A hopping robot's leg is a wire loop. This part anchors the loop's still end and takes the landings. Datum: the servo's shaft in plan, and the underside of the servo's holder. Positions are given as rearward, inward, down.

- Holder: 2.7 mm holes at 18.15, 13.6 and 18.15, 8.0; a peg 2.4 × 1.5 at 7.25, 10.0. Its tail ends at 22.05. A lug hangs down from 4.3 inward.
- Servo case: inner side at 4.25 inward, to 7.2 down.
- Horn: sweeps a 15.9 mm radius, top face 12.8 down.
- Steel rod clamp, 4.5 mm round: throat, where the free rod begins, at 7.75, 8.0, 8.9, reaching 2 in front of it and 5 behind, with a 3.2 mm nose 2 further out. It opens outward, 12 degrees to the rear and 6 down. Its M2 set screw, 2 behind the throat, needs a key from the rear, 45 degrees below level.
- Rubber bumper: 5 mm half ball, stem 2 × 3, centred at 24.25, 15.0, 13.4. The struck loop passes on both sides of it.

Landing: 20 N plumb upward on the bumper, while the servo's shaft leans 20.8 degrees from plumb, its top to the rear. Ten a year, and ten mirrored.

The screws sit at the tail and the clamp beside the servo, so the part is a flange with a beam reaching forward. Both are 5 mm deep. The beam is 5.5 mm wide and passes 2.25 mm from the servo case. The clamp's housing comes much closer: its upper outer corner, if left full, would stand only 0.14 mm off the case, which a print's error can close, so that corner is cut back 0.21 mm and clears the case by 0.35 mm. The peg enters a 2.6 mm hole at its front end and fixes the direction.

Steel M2.5 nuts are pressed into pockets from below, with 1.8 mm of plastic above them, since screws in plastic alone would wear when the leg is serviced.

The clamp's housing is 7 mm round and cut flat below, which leaves the horn 0.5 mm. I print the part in PC-ABS, then drill the seat to 4.7 mm for clamp and epoxy, because a printed hole wouldn't aim the rod well enough. A 2 mm vent lets air and spare glue out.

The bumper stands on a slim leaning post, 5 mm thick. At 20 N its root sees 97 N mm, or 8 MPa.

CAD program (CadQuery, mm):

```python
"""Right fixed connector. x runs rearward, y outward and z up; the brief's datum lies at (4.25, 38.5, -12.8)."""

import math
import cadquery as cq

M25_CLEAR = 2.7
M25_POCKET = 4.95
FIT, LEAD_IN = 0.2, 0.3
ARM_TOP = -25.6
HOLDER_U, HOLDER_Y, HOLDER_W = (-6.8, 26.3), (22.5, 37.7), (-12.8, -2.7)
FIXED_U = 22.4
FIXED_YS = (24.9, 30.5)
PILOT_AT, PILOT_D, PILOT_L = (11.5, 28.5), 2.4, 1.5  # locates the fixed connector
FLANGE_FRONT, FLANGE_OUT, FLANGE_BOTTOM, FLANGE_FLOOR = 18.4, 34, -17.8, -14.6
BEAM_Y = (26.5, 32)
HORN_CLEAR = 0.5  # the horn passes under a flat on the housing
HEEL_D, HEEL_ROOT, HEEL_AT = 5, (27.2, 28, FLANGE_BOTTOM), (28.5, 23.5, -26.2)
BUMPER_STEM_D, BUMPER_STEM_L = 2, 3
CLAMP_D = 4.5
CLAMP_Z = (-2, 5)
GRUB_Z = 2
GRUB_WAY = 2.4
GRUB_DIP = 45  # of the fixed clamp's set screw, so that its key passes under the heel
GLUE_GAP, VENT_D, DRILL_POINT = 0.1, 2, 118  # the clamp's seat is drilled after printing; air and spare epoxy leave through its floor
HOUSING_D, HOUSING_END, HOUSING_R = 7, 6.2, 0.8
HOUSING_OUT = 33.9  # the housing's upper outer corner is cut back to here, 0.35 clear of the servo case
FIXED_THROAT = (12, 30.5, -21.7)
FIXED_SKEW, SLOPE = 12, 6  # the clamp's socket opens so far to the rear of the y axis, and so far downward; more slope would weaken the snap with which the loop flips over and kicks


def cos(angle):
    return math.cos(math.radians(angle))


def sin(angle):
    return math.sin(math.radians(angle))


def level_plane(origin, normal):
    """A plane square to the normal, with its x axis level and its y axis upward."""
    return cq.Plane(cq.Vector(origin), cq.Vector(0, 0, 1).cross(normal), normal)


def socket_plane(throat, sense, skew, dip):
    """At a socket's throat: z into the socket, x toward the set screw, which is to the rear and dips by that angle."""
    x_dir = cq.Vector(cos(skew), -sin(skew), 0)
    z_dir = cq.Vector(sense * sin(skew) * cos(SLOPE), sense * cos(skew) * cos(SLOPE), sin(SLOPE))
    return cq.Plane(cq.Vector(throat), x_dir, z_dir).rotated((0, 0, sense * dip))


def point_depth(d):
    """How far a drill's point runs on from that diameter."""
    return d / 2 * cos(DRILL_POINT / 2) / sin(DRILL_POINT / 2)


FIXED_END = socket_plane(FIXED_THROAT, -1, FIXED_SKEW, GRUB_DIP)
CLAMP_SEAT_D = CLAMP_D + 2 * GLUE_GAP
CLAMP_SEAT_L = CLAMP_Z[1] - CLAMP_Z[0] - point_depth(2 * (GLUE_GAP + LEAD_IN))  # the drill's cone stops and centres the clamp's chamfered end
HEEL = level_plane(HEEL_AT, cq.Vector(HEEL_ROOT) - cq.Vector(HEEL_AT))


def block(xs, ys, zs):
    """A box between three pairs of faces."""
    return cq.Workplane("XY", origin=(xs[0], ys[0], zs[0])).box(
        xs[1] - xs[0], ys[1] - ys[0], zs[1] - zs[0], centered=False
    )


def clamp_housing(end, top):
    """The boss round a rod clamp: round below, with flat sides that rise past the face at top."""
    rise = top - end.origin.z + HOUSING_D
    return (
        cq.Workplane(level_plane(end.origin, end.zDir))
        .workplane(offset=CLAMP_Z[0])
        .center(0, rise / 2)
        .slot2D(rise + HOUSING_D, HOUSING_D, 90)
        .extrude(HOUSING_END - CLAMP_Z[0])
        .faces(cq.selectors.DirectionMinMaxSelector(end.zDir))
        .edges()
        .fillet(HOUSING_R)
    )


def clamp_seat(end):
    """The clamp's seat with its lead-in and vent, and the way to the set screw."""
    seat_r, vent_r = CLAMP_SEAT_D / 2, VENT_D / 2
    vent_l = HOUSING_END - CLAMP_Z[0]
    seat = (
        cq.Workplane(end)
        .transformed(offset=(0, 0, CLAMP_Z[0]), rotate=(90, 0, 0))
        .polyline([
            (0, 0),
            (seat_r + LEAD_IN, 0),
            (seat_r, LEAD_IN),
            (seat_r, CLAMP_SEAT_L),
            (vent_r, CLAMP_SEAT_L + point_depth(CLAMP_SEAT_D) - point_depth(VENT_D)),
            (vent_r, vent_l),
            (0, vent_l),
        ])
        .close()
        .revolve(360, (0, 0, 0), (0, 1, 0))
    )
    grub_way = (
        cq.Workplane(end)
        .transformed(offset=(0, 0, GRUB_Z), rotate=(0, 90, 0))
        .circle(GRUB_WAY / 2)
        .extrude(HOUSING_D)
    )
    return seat.union(grub_way)


top, nuts = HOLDER_W[0], [(FIXED_U, y) for y in FIXED_YS]

# flange, beam and clamp housing
connector = (
    block((FLANGE_FRONT, HOLDER_U[1]), (HOLDER_Y[0], FLANGE_OUT), (FLANGE_BOTTOM, top))
    .edges(">Z and >Y")
    .chamfer(LEAD_IN)
    .union(block((PILOT_AT[0], FLANGE_FRONT), BEAM_Y, (FLANGE_BOTTOM, top)))
    .union(clamp_housing(FIXED_END, top))
    .cut(block((0, PILOT_AT[0]), (HOUSING_OUT, FLANGE_OUT + 1), (FLANGE_BOTTOM, top)))  # room for the servo case
    .cut(block((0, 40), (10, 50), (ARM_TOP - 5, ARM_TOP + HORN_CLEAR)))
    .cut(clamp_seat(FIXED_END))
)

# heel, and the flat top of the whole
heel = cq.Workplane(HEEL).circle(HEEL_D / 2).extrude(top - HEEL_AT[2] + HEEL_D)
connector = connector.union(heel).cut(block((0, 40), (10, 50), (top, top + 20)))

# holes for the bumper, the pilot and the screws
connector = (
    connector
    .copyWorkplane(cq.Workplane(HEEL).transformed(rotate=(180, 0, 0)))
    .cskHole(BUMPER_STEM_D + FIT, BUMPER_STEM_D + FIT + 2 * LEAD_IN, 90, BUMPER_STEM_L + LEAD_IN)
    .copyWorkplane(cq.Workplane("XY", origin=(*PILOT_AT, top)))
    .cskHole(PILOT_D + FIT, PILOT_D + FIT + 2 * LEAD_IN, 90, PILOT_L + LEAD_IN)
    .copyWorkplane(cq.Workplane("XY", origin=(0, 0, top)))
    .pushPoints(nuts)
    .hole(M25_CLEAR, top - FLANGE_BOTTOM)
)

# nut pockets, joined by a slot
flange_base = cq.Workplane("XY", origin=(0, 0, FLANGE_BOTTOM))
pockets = (
    flange_base.pushPoints(nuts)
    .polygon(6, M25_POCKET / cos(30))
    .extrude(FLANGE_FLOOR - FLANGE_BOTTOM)
)
slot = (
    cq.Workplane("XY", origin=(FIXED_U, sum(FIXED_YS) / 2, FLANGE_BOTTOM))
    .rect(M25_POCKET / 2 / cos(30), 1)
    .extrude(FLANGE_FLOOR - FLANGE_BOTTOM)
)
connector = connector.cut(pockets.union(slot))
for centre in nuts:  # lead-in
    connector = connector.cut(
        cq.Workplane("XY", origin=(*centre, FLANGE_BOTTOM))
        .polygon(6, (M25_POCKET + 2 * LEAD_IN) / cos(30))
        .extrude(2 * LEAD_IN, taper=30)
    )

result = connector
```
